- Jet of a reagent dispenser's spout, pointing straight down. A screw cap closes it between uses.
- Heights count up from the jet's mouth. The feed tube, ETFE, Ø3 with a Ø1.2 bore, comes down the axis to 10.5 mm.
- Cap: a tapered socket, Ø2.72 at the mouth's level and 0.13 mm wider per mm, seals over 2.5 mm. Its 6 × 1.5 thread runs from 8.5 to 14.5 mm.
- Spout housing: a 6.3 mm wide opening from 19 mm up, round in front and square behind. Recesses at both sides, 7.6 mm wide overall, have their floor at 22.7 mm. A stop lies at 25.6 mm. The nozzle enters from below.
- Loads: 1.9 MPa against the closed cap; 50 N·mm when the cap is loosened.
- Wetted by acids, alkalis and solvents; 121 °C autoclave.
- 20,000 a year.

A pushed-on joint between tube and jet could leak, so the nozzle is moulded onto the tube's last 15 mm. It is ETFE like the tube, and the Ø1.2 bore simply continues to the mouth.

The tip is a cone, Ø2.8 at the mouth and 0.13 mm wider per mm. It is 0.08 mm larger than the cap's socket, so the cap wedges on it over the last 0.6 mm of its travel. Pressure then pushes the cap with roughly 1.9·π·2.8²/4 = 12 N, which the thread carries. The thread runs from 10 to 16 mm, one turn beyond the cap's, so the cone always tightens before the thread ends.

The upper part is square behind. Loosening the cap turns it against the housing with about 50/3 = 17 N, and a round body would spin and twist the tube. Two barbs, 0.6 mm each, slope toward the top, so the nozzle snaps in from below and rests on the recess floors. The top ends 0.1 mm under the stop.

CAD program (FreeCAD, mm):

```python
"""Nozzle."""

import FreeCAD as App
import Part
from FreeCAD import Vector

PROBE_BORE = 1.2
NOZZLE_D = 6
NOZZLE_Z = 15.5
NOZZLE_L = 25.5
NOZZLE_THREAD = (10, 14.5)
NOZZLE_BARB = 0.6
LEDGE_Z = 38.2
TIP_D = 2.8
TIP_TAPER = 0.13
TUBE_D = 3
TUBE_BORE = PROBE_BORE
TUBE_IN_NOZZLE = 15


def rod(d, start, end):
    return Part.makeCylinder(d / 2, abs(end - start), Vector(0, 0, min(start, end)))


r, ledge, cone = NOZZLE_D / 2, LEDGE_Z - NOZZLE_Z, NOZZLE_THREAD[0] - 1

# square back, against turning, with a barb on each side
side = [(r, NOZZLE_L - 6), (r, ledge), (r + NOZZLE_BARB, ledge), (r + NOZZLE_BARB, ledge + 0.8), (r, NOZZLE_L)]
outline = side + [(-x, z) for x, z in reversed(side)]
points = [Vector(x, 0, z) for x, z in outline]
back = Part.Face(Part.makePolygon(points + points[:1])).extrude(Vector(0, r, 0))

cone_r = (TIP_D + cone * TIP_TAPER) / 2
tip = Part.makeCone(TIP_D / 2, cone_r, cone)
shoulder = Part.makeCone(cone_r, r, NOZZLE_THREAD[0] - cone, Vector(0, 0, cone))
body = rod(NOZZLE_D, NOZZLE_THREAD[0], NOZZLE_L)

nozzle = back.multiFuse([body, shoulder, tip]).removeSplitter()
nozzle = nozzle.cut(rod(TUBE_BORE, 0, NOZZLE_L))
nozzle = nozzle.cut(rod(TUBE_D, NOZZLE_L - TUBE_IN_NOZZLE, NOZZLE_L))

result = nozzle
Part.show(result)
```
